The core of a mains induction heater is a 70 mm thick stack of insulated 0.5 mm steel sheets. Every sheet has to be earthed through one small terminal on the back of a leg. Heights are from the core's underside, distances from the leg's back face.

- Join all sheets electrically, without closing a loop round any flux.
- Carry a pressed-in M5 stud for the ring terminal of a 6 mm² bond, with a 10 mm washer. The bond runs to a post 81 mm behind the leg, whose top is at height 14.
- Two ribs of the base stand 4 to 12 mm behind the leg, with a gap of 26 mm between them. The core is lowered in from above with this part already on it.
- A metal shelf at height 44 covers the space from 15 mm behind the leg.
- Dry interior, with constant 100 Hz hum.
- 400 a year.

The sheets can only be reached together at their cut edges, so the tab has a foot as wide as the stack, 70 mm, and 12 mm high. A single TIG seam along it joins every sheet, and one straight seam encloses no flux. DC01 welds readily to the core's steel, and the part is laser-cut from 2 mm sheet and bent once.

The foot lies flat on the leg, so its 2 mm passes in front of the ribs, which start 4 mm away. Below it the tab narrows to a 16 mm neck, which leaves 5 mm a side in the gap between the ribs. The neck bends into a tongue 28 mm long.

The 5 mm stud hole is 19 mm from the leg. A 10 mm washer there starts at 14 mm, clear of the ribs' rear faces at 12 mm.

The way from stud to core is short: 0.13 Ω·mm²/m × 0.035 m / 32 mm² is about 0.14 mΩ.

The part in build123d (millimetres):

```python
"""Core tab. Earths the insulated core. One seam along its foot, at x = 0, joins every sheet; a single seam encloses no flux.
x = 0 is the leg's back face, and z = 0 the tongue's underside, 18 mm above the core's underside."""

from build123d import *

STUD_HOLE = 5
LEG = 70
CORE_TAB_T = 2
CORE_TAB_FOOT = 22
CORE_TAB_NECK = 10
CORE_TAB_W, CORE_TAB_REACH, CORE_TAB_STUD = 16, 28, 19


def outline(points):
    """A polygon whose face looks up, whichever way its corners run."""
    points = list(points)
    area = sum(a[0] * b[1] - b[0] * a[1] for a, b in zip(points, points[1:] + points[:1]))
    return Face(Wire.make_polygon(points if area > 0 else points[::-1]))


def both_sides(points):
    """Corners on the +x side, then their mirror images."""
    return [*points, *[(-u, v) for u, v in reversed(points)]]


def corners(sketch, *points):
    return [sketch.vertices().sort_by_distance((*p, 0))[0] for p in points]


def folded(points, thickness, radius):
    """The section of a bent sheet: the points run round its outside, with the metal on their left."""
    points = [Vector(p) for p in points]
    normals = [Vector(0, 0, 1).cross(b - a).normalized() for a, b in zip(points, points[1:])]
    inner = [p + (m + n) * (thickness / (1 + m.dot(n))) for p, m, n in zip(points, normals[:1] + normals, normals + normals[-1:])]
    with BuildSketch() as section:
        add(outline((p.X, p.Y) for p in (*points, *inner[::-1])))
        fillet(corners(section, *[(p.X, p.Y) for p in inner[1:-1]]), radius)
        fillet(corners(section, *[(p.X, p.Y) for p in points[1:-1]]), radius + thickness)
    return section.sketch


with BuildPart() as tab:
    section = folded([(-CORE_TAB_REACH, 0), (0, 0), (0, CORE_TAB_FOOT)], CORE_TAB_T, CORE_TAB_T)
    extrude(Plane.XZ * section, amount=LEG / 2, both=True)
    with BuildSketch(Plane.YZ) as end_view:
        add(outline(both_sides([(CORE_TAB_W / 2, -CORE_TAB_NECK), (CORE_TAB_W / 2, CORE_TAB_NECK), (LEG / 2, CORE_TAB_NECK), (LEG / 2, CORE_TAB_FOOT)])))
        fillet(end_view.vertices().group_by(Axis.Y)[1], 2)
    extrude(amount=-CORE_TAB_REACH, mode=Mode.INTERSECT)
    fillet(tab.edges().filter_by(Axis.Z).group_by(Axis.X)[0], 3)
    with Locations((-CORE_TAB_STUD, 0)):
        Hole(STUD_HOLE / 2)

result = tab.part
```
